Between a track sprocket and the shaft seal behind it there is room for one ring that turns with the shaft. It should keep mud away from the seal and give the sprocket something to be clamped against. The year's need is 40, two to a robot.

Take the shaft's shoulder as zero, outward positive. The shoulder is 24 mm across and steps down to a 19.97 mm shaft with a 0.8 mm fillet. The sprocket's aluminium hub starts at +3 with a flat face that is solid out to 50 mm across; spokes and a rim carry it on to 108 mm. The fixed nose of the bearing housing ends at -1; it is 44 mm across outside and 37 inside, and the seal sits within it.

An M8 screw clamps hub, ring and shoulder together with about 8 kN. Speed is 120 rpm, in mud and water.

The shoulder leaves only a narrow ring to push on. Between 24 mm and the ring's chamfered bore there are about 65 mm², so 8 kN presses with 123 MPa. A stainless ring bears this and spreads it over the softer hub's face. 303 turns well and does not rust in the mud.

The ring is 3 mm thick and fills the gap. Its 20.2 mm bore slides over the shaft. A 1 mm chamfer on the inner side clears the shaft's fillet, so that the ring seats flat on the shoulder. The ring has 0.115 mm of play to each side and hangs on the level shaft. A 0.7 mm chamfer would clear the fillet only when centred, and by 0.015 mm; off centre its edge could stand 0.1 mm onto the fillet and tip the ring slightly. At 1 mm the edge stays 0.2 mm clear even then.

At 44 mm it matches the housing's nose and lies wholly on the solid middle of the hub's face. It covers the nose's open end with a 1 mm gap. Mud has to turn through that slot to reach the seal. The turning face hardly throws it outward: at 120 rpm the acceleration at the rim is 3.5 m/s², about a third of gravity. So the slot stops coarse grit, but water and thin mud can pass, and the ring alone does not keep them from the seal. The 3 mm deep room between seal and slot must be packed with waterproof grease at assembly, and repacked when the sprocket is off. The outer edges get 0.5 mm chamfers. It is turned and parted from bar in one go.

The part in build123d (millimetres):

```python
"""Slinger."""

from functools import cache
from build123d import *

HUB_D = 44
SHAFT_END_D = 20
SHAFT_FILLET = 0.8
SLINGER_T = 3


def half_section(*points):
    """Half the section of a turned piece, through (radius, z) or (radius, z, chamfer)."""
    v, out = [Vector(p[:2]) for p in points], []
    for before, p, after, point in zip(v[-1:] + v, v, v[1:] + v[:1], points):
        out += [p + (q - p).normalized() * point[2] for q in (before, after)] if len(point) > 2 else [p]
    return Plane.XZ * Face(Wire.make_polygon(out))


@cache
def make_slinger():  # the sprocket's shoulder; with the housing's nose it makes a labyrinth before the seal
    bore, outside = SHAFT_END_D / 2 + 0.1, HUB_D / 2
    with BuildPart() as p:
        revolve(half_section((bore, 0, SHAFT_FILLET + 0.2), (outside, 0, 0.5), (outside, SLINGER_T, 0.5), (bore, SLINGER_T)), Axis.Z)  # clears the fillet off centre too
    return p.part


result = make_slinger()
```
